A brace is needed between the head tube and the seat tube of a pedal tricycle's aluminium frame.

Datum: the point on the head tube's axis where the brace's axis starts.

- Head tube: 46 mm outside, upright.
- Seat tube: 35 mm outside, leaning back 17°. The axes meet 339 mm behind the datum and 270 mm above it.
- Load: a rider who pushes or pulls the handlebar with 300 N puts about 1.4 kN along the brace, either way.
- It is welded all round at both ends.
- A brake hose and an aerial lead are tied along it.
- Rain and road spray. Two a year.

Between the two axes the run is √(339² + 270²) = 434 mm, at 51.5° from upright.

A round 6061-T6 tube, 32 × 2 mm, has 188 mm² of section, so 1.4 kN makes only 7.4 MPa. Strength does not set the size. The tube has to land wholly on the 35 mm seat tube, which limits its diameter, and 2 mm is a wall that can be welded by hand to heavier tubes.

Both ends are coped to the round tubes they meet, 46 mm at the head and 35 mm at the seat, so the weld has no wide gap to bridge. The copes are cut with hole saws in a notching jig, which holds the two angles: 51.5° to the head tube and 34.5° to the seat tube.

A 3 mm hole, 60 mm from the datum, lets hot air out while the last seam is closed.

The model, in CadQuery:

```python
"""Top tube."""

from math import cos, degrees, radians, sin
import cadquery as cq

WHEELBASE = 1470
COLUMN_Y = 760
HEAD_D = 46
SPINE = 60
RISE = 32
CRANK_Z = 280
CHAINSTAY = 460
SEAT_TILT = 17
SEAT_D = 35
TOP_TUBE_D, TOP_TUBE_WALL, TOP_TUBE_LOW, TOP_TUBE_HIGH = 32, 2, 380, 650  # it rises toward the seat tube
BREATHER = 3
UP = cq.Vector(0, 0, 1)


def polar(r, angle):
    """(rearward, upward) at an angle from the top toward the rear."""
    return r * sin(radians(angle)), r * cos(radians(angle))


def sideways(angle):
    return cq.Vector(0, *polar(1, angle))


CRANK = cq.Vector(0, WHEELBASE - CHAINSTAY, CRANK_Z)
RISE_UP = sideways(-RISE)
SEAT_WAY = sideways(SEAT_TILT)
SEAT_FOOT = CRANK + RISE_UP * (SPINE / 2)


def on_seat_tube(z):
    return SEAT_FOOT + SEAT_WAY * ((z - SEAT_FOOT.z) / SEAT_WAY.z)


def rod(d, x, angle):
    way = (cos(radians(angle)), 0, sin(radians(angle)))
    plane = cq.Plane(origin=(x, 0, 0), xDir=(0, 1, 0), normal=way)
    return cq.Workplane(plane).circle(d / 2).extrude(2 * SPINE, both=True)


ALONG_X = "YZ"  # sketch (y, z), extruded along x


def round_tube(d, wall, length):
    return cq.Workplane(ALONG_X).circle(d / 2).circle(d / 2 - wall).extrude(length)


TOP_TUBE_AT = cq.Vector(0, COLUMN_Y, TOP_TUBE_LOW)
TOP_TUBE_RUN = on_seat_tube(TOP_TUBE_HIGH) - TOP_TUBE_AT
TOP_TUBE_TILT = degrees(TOP_TUBE_RUN.getAngle(UP))


def make_top_tube():
    """Coped to the head tube at x = 0 and to the seat tube at its far end."""
    length = TOP_TUBE_RUN.Length
    breather = cq.Workplane("XY").center(SPINE, 0).circle(BREATHER / 2).extrude(-TOP_TUBE_D)
    return (
        round_tube(TOP_TUBE_D, TOP_TUBE_WALL, length)
        .cut(rod(HEAD_D, 0, TOP_TUBE_TILT))
        .cut(rod(SEAT_D, length, TOP_TUBE_TILT - SEAT_TILT))
        .cut(breather)
    )


result = make_top_tube()
```
